- Carries the sockets where a robot's cable harness meets the leads of its forearm motors, under a hood.
- Datum: elbow axis, x toward the back, y across. Two posts at (20, ±59), Ø12 with M6 threads, carry the plate; more posts stand on it.
- To carry: a motor socket (body 18 x 36, screws 44 apart), an encoder socket (14 x 34, screws 42 apart), an earth bar (screws 32 apart) and a board 26 x 56 on two standoffs 48 apart. All screws M3.
- Bodies reach 10 below their flanges. The elbow motor, 80 square, ends 16 below it; leads drop behind the motor.
- Room: from x = 10 back; the hood leaves y = ±70 at x = 38 and ±52 at x = 65.
- Plugging force 60 N by hand. It must conduct to earth.
- 800 a year.

The plate holds small parts, must conduct and sees only a hand's force, so flat zinc-plated steel is enough. It is laser-cut from 2 mm DC01, 50 mm deep and 132 mm wide, with its rear corners cut to follow the hood.

Both sockets stand in the rear row at x = 49, 26 mm to each side, so their leads drop straight down behind the motor. Earth bar and board share the front row between the posts. The sockets' windows have 0.3 mm of play a side.

Plugs press 29 mm behind the line of the posts: 60 × 0.029 = 1.7 N m. The posts' 12 mm shoulders above and below clamp the plate against that.

The M3 threads are cut in the sheet, four turns deep, so no nuts have to be held from below. The two standoffs are pressed in. The holes for the posts are 6.6 mm.

The model, in CadQuery:

```python
"""Plug plate. The elbow axis lies at x = 450, y = 0; the plate's underside is z = 0."""

import math
import cadquery as cq

CLEAR = {3: 3.4, 4: 4.5, 5: 5.5, 6: 6.6, 8: 9, 10: 11}
PRESS_FIT = 0.02
PANEL_T = 2
PANEL_POSTS = [(470, 59), (470, -59)]
PLUG_BODIES = {"motors": (18, 36), "encoders": (14, 34), "user": (12, 26), "shoulder motor": (14, 14), "shoulder encoder": (10, 14)}
PLUG_EAR = 8
BAR_PITCH = 6
BAR_EAR = 7
PLUG_PLATE = [(462, 66, 4), (488, 66, 8), (512, 52, 4)]
HOOD_PLUGS, HOOD_BAR, HOOD_BAR_WAYS = {"motors": (499, 26), "encoders": (499, -26)}, (472, 29), 4
BACKUP_AT = (474, -23)
BACKUP_HOLES = [(0, 24), (0, -24)]
STANDOFF_D = 4.2


def ring(pcd, count, start=0, at=(0, 0)):
    """Points evenly spaced on a circle."""
    return [(at[0] + pcd / 2 * math.cos(a), at[1] + pcd / 2 * math.sin(a)) for a in (math.radians(start + 360 * k / count) for k in range(count))]


def moved(points, at):
    return [(at[0] + x, at[1] + y) for x, y in points]


def outline(half, thickness):
    """The symmetric plate through the corners of one half."""
    corners = [*half, *((x, -y, r) for x, y, r in reversed(half))]
    plate = cq.Workplane("XY").polyline([(x, y) for x, y, r in corners]).close().extrude(thickness)
    for x, y, r in corners:
        plate = plate.edges(cq.selectors.NearestToPointSelector((x, y, thickness / 2))).fillet(r)
    return plate


def plug_screws(name, at=(0, 0)):
    return ring(PLUG_BODIES[name][1] + PLUG_EAR, 2, 90, at)


def bar_screws(ways, angle=90, at=(0, 0)):
    return ring((ways - 1) * BAR_PITCH + 2 * BAR_EAR, 2, angle, at)


HOOD_PLUG_HOLES = [p for name, at in HOOD_PLUGS.items() for p in plug_screws(name, at)]
HOOD_BAR_HOLES = bar_screws(HOOD_BAR_WAYS, 90, HOOD_BAR)


def plug_plate_blank():
    """A plug plate as it is cut, with a window for each socket and a hole for each post."""
    blank = outline(PLUG_PLATE, PANEL_T)
    for name, at in HOOD_PLUGS.items():
        width, height = (size + 0.6 for size in PLUG_BODIES[name])
        window = cq.Workplane("XY").center(*at).rect(width, height).extrude(PANEL_T).edges("|Z").fillet(1)
        blank = blank.cut(window)
    return blank.faces(">Z").workplane(origin=(0, 0, PANEL_T)).pushPoints(PANEL_POSTS).hole(CLEAR[6])


result = (
    plug_plate_blank()
    .faces(">Z").workplane(origin=(0, 0, PANEL_T))
    .pushPoints(HOOD_PLUG_HOLES + HOOD_BAR_HOLES).hole(3)
    .faces(">Z").workplane(origin=(0, 0, PANEL_T))
    .pushPoints(moved(BACKUP_HOLES, BACKUP_AT)).hole(STANDOFF_D - PRESS_FIT)
)
```
